A driverless stacker's traction motor swings through an arch in an upright steel plate as the wheel steers. Feet and hands must be kept from it on the far side.

1. The arch is 240 mm wide, open at the bottom, and its top is 204 mm above the floor.
2. The motor sweeps a radius of 181 mm about a vertical axis, 151 mm behind the plate's front face and on the arch's centre line.
3. A separate flat lid will close the top at 204 mm.
4. An instrument stands on the plate from 130 mm right of the centre line. With the mast down, a cable chain hangs 49 mm ahead of the plate.
5. It must clear floor joints of 5 mm with ample room.
6. It takes knocks from shoes, but no working load. 300 a year.

The motor comes 30 mm through the plate, so a flat cover won't do; the guard has to stand off as a shallow U. One strip of 3 mm S235, laser-cut and bent twice, gives front and both sides without a seam.

Its front's inner face stands 38 mm ahead of the plate, 8 mm clear of the motor's sweep, and its outer face stays 8 mm short of the cable chain. The sides are 246 mm apart inside, so their ends land on the plate just outside the arch. Over the outside it is 252 mm wide, which leaves 4 mm to the instrument.

The bends have an inside radius of 12 mm. The wall is 174 mm high: it starts 30 mm above the floor, well over any joint, and ends level at 204 mm, where the lid lies on it.

The part in build123d (millimetres):

```python
"""Wheel guard. Stands round the plate's arch, and keeps feet and hands from the motor.

z = 0 is the floor and x = 0 the arch's centre line; the plate's front face lies at y = -149 and looks toward +y.
"""

import math
from build123d import *

MAST_Y = -82
OUTER_DEEP = 134
OUTER_Z = (30, 2234)
OUTER_BACK = MAST_Y - OUTER_DEEP / 2
ARCH_X, ARCH_Z, GUARD_Y, GUARD_T = 120, 204, -108, 3
Z = Vector(0, 0, 1)


def level(z):
    return Plane.XY.offset(z)


def outline(corners):
    """A face through corners (x, y) or (x, y, radius)."""
    points, turns = [Vector(*c[:2]) for c in corners], []
    for k, (corner, p) in enumerate(zip(corners, points)):
        if len(corner) < 3 or not corner[2]:
            turns.append([p])
            continue
        a, b = (points[k - 1] - p).normalized(), (points[(k + 1) % len(points)] - p).normalized()
        half = math.acos(a.dot(b)) / 2
        run = corner[2] / math.tan(half)
        turns.append([p + a * run, p + (a + b).normalized() * corner[2] * (1 / math.sin(half) - 1), p + b * run])
    edges = []
    for turn, following in zip(turns, turns[1:] + turns[:1]):
        if len(turn) == 3:
            edges.append(Edge.make_three_point_arc(*turn))
        if (turn[-1] - following[0]).length > 1e-6:
            edges.append(Edge.make_line(turn[-1], following[0]))
    return Face(Wire(edges))


def parallel(path, distance):
    """An open path moved to its left; its radii stay concentric."""
    ways = [(Vector(*b[:2]) - Vector(*a[:2])).normalized() for a, b in zip(path, path[1:])]
    moved = []
    for corner, before, after in zip(path, ways[:1] + ways, ways + ways[-1:]):
        p = Vector(*corner[:2]) + Z.cross(before + after) * (distance / (1 + before.dot(after)))
        radius = corner[2] - distance * math.copysign(1, before.cross(after).Z) if len(corner) > 2 and corner[2] else 0
        moved.append((p.X, p.Y, radius))
    return moved


def strip(path, t):
    """The section of a bent sheet that lies to the left of the path."""
    return [*path, *reversed(parallel(path, t))]


def around(half):
    """A path from the left rear round the front to the right rear, given its right half."""
    return [*((-c[0], *c[1:]) for c in reversed(half) if c[0]), *half]


def pad(plane, corners, depth, mode=Mode.ADD):
    with BuildSketch(plane) as sketch:
        add(outline(corners))
    extrude(sketch.sketch, amount=depth, dir=plane.z_dir, mode=mode)


GUARD_PATH = around([(ARCH_X + 2 * GUARD_T, GUARD_Y, 15), (ARCH_X + 2 * GUARD_T, OUTER_BACK)])

with BuildPart() as guard:
    pad(level(OUTER_Z[0]), strip(GUARD_PATH, -GUARD_T), ARCH_Z - OUTER_Z[0])

result = guard.part
```
